Inside a drone's motor, two ball bearings share one shaft. This part keeps their inner rings apart and turns with them, at up to 3600 rpm.

Measured along the shaft from the lower bearing's upper face:

- The upper bearing's inner ring begins at 17 mm. Both inner rings are 15 mm inside and 19.2 mm outside; nothing may touch the seals beyond.
- The shaft is 15 mm, with a 14 mm nose. It is pushed in last and from above, so the part must already be near the centre by then.
- The fixed housing round it has a 25.5 mm bore.
- A stationary wave washer, 22 mm inside, lies from 16.2 to 17 mm.
- A screw clamps rings and part together with about 6 kN.

Yearly need: 1,200.

The clamp load goes straight through this ring, so its ends must be square and must not creep. It is turned to 17 mm from 7075-T6.

The sleeve is 18.5 mm outside, inside the rings' 19.2 mm, and 15.2 mm in the bore, an easy fit on the shaft. After the chamfers the end faces measure about 45 mm². At 6 kN that is 132 MPa, well under the alloy's yield of around 500.

Alone, the sleeve could drop sideways in the 25.5 mm housing and block the shaft. A collar 24.8 mm across and 2 mm wide holds it within 0.35 mm of the centre. The bore's mouth opens to 16.2 mm, so the shaft's 14 mm nose finds its way in. Once clamped, the collar runs free with 0.35 mm all round. It sits from 7 to 9 mm, far from the wave washer.

CAD program (build123d, mm):

```python
"""Bearing spacer."""

from build123d import *

LEAD_IN = 0.5
BASE_PILOT_H = 2
BASE_BORE = 25.5
STATOR_Z = 9
STATOR_H = 20
BEARING_BORE = 15
BEARING_W = 7
BEARING_Z = (-BASE_PILOT_H, STATOR_Z + STATOR_H - BEARING_W)
BELL_BOSS_D = 18.5
SPACER_L, SPACER_BORE = BEARING_Z[1] - BEARING_Z[0] - BEARING_W, BEARING_BORE + 0.2
SPACER_COLLAR = 7, 9, BASE_BORE - 0.7  # it keeps the spacer in the middle until the shaft comes
SPACER_OUTSIDE = [(0, BELL_BOSS_D - 0.6), (0.3, BELL_BOSS_D), (SPACER_COLLAR[0], BELL_BOSS_D), SPACER_COLLAR[::2], SPACER_COLLAR[1:], (SPACER_COLLAR[1], BELL_BOSS_D),
                  (SPACER_L - 0.3, BELL_BOSS_D), (SPACER_L, BELL_BOSS_D - 0.6)]
SPACER_INSIDE = [(0, SPACER_BORE + 1), (LEAD_IN, SPACER_BORE), (SPACER_L - LEAD_IN, SPACER_BORE), (SPACER_L, SPACER_BORE + 1)]


def half_section(outside, inside=None, axis="Z"):
    """Half the section of a turned piece, from its outlines."""
    points = list(outside) + (list(reversed(inside)) if inside else [(outside[-1][0], 0), (outside[0][0], 0)])
    return Face(Wire.make_polygon([(d / 2, 0, at) if axis == "Z" else (at, d / 2, 0) for at, d in points]))


def turn(outside, inside=None, axis="Z", mode=Mode.ADD):
    revolve(half_section(outside, inside, axis), Axis.Z if axis == "Z" else Axis.X, mode=mode)


with BuildPart() as spacer:
    turn(SPACER_OUTSIDE, SPACER_INSIDE)

result = spacer.part
```
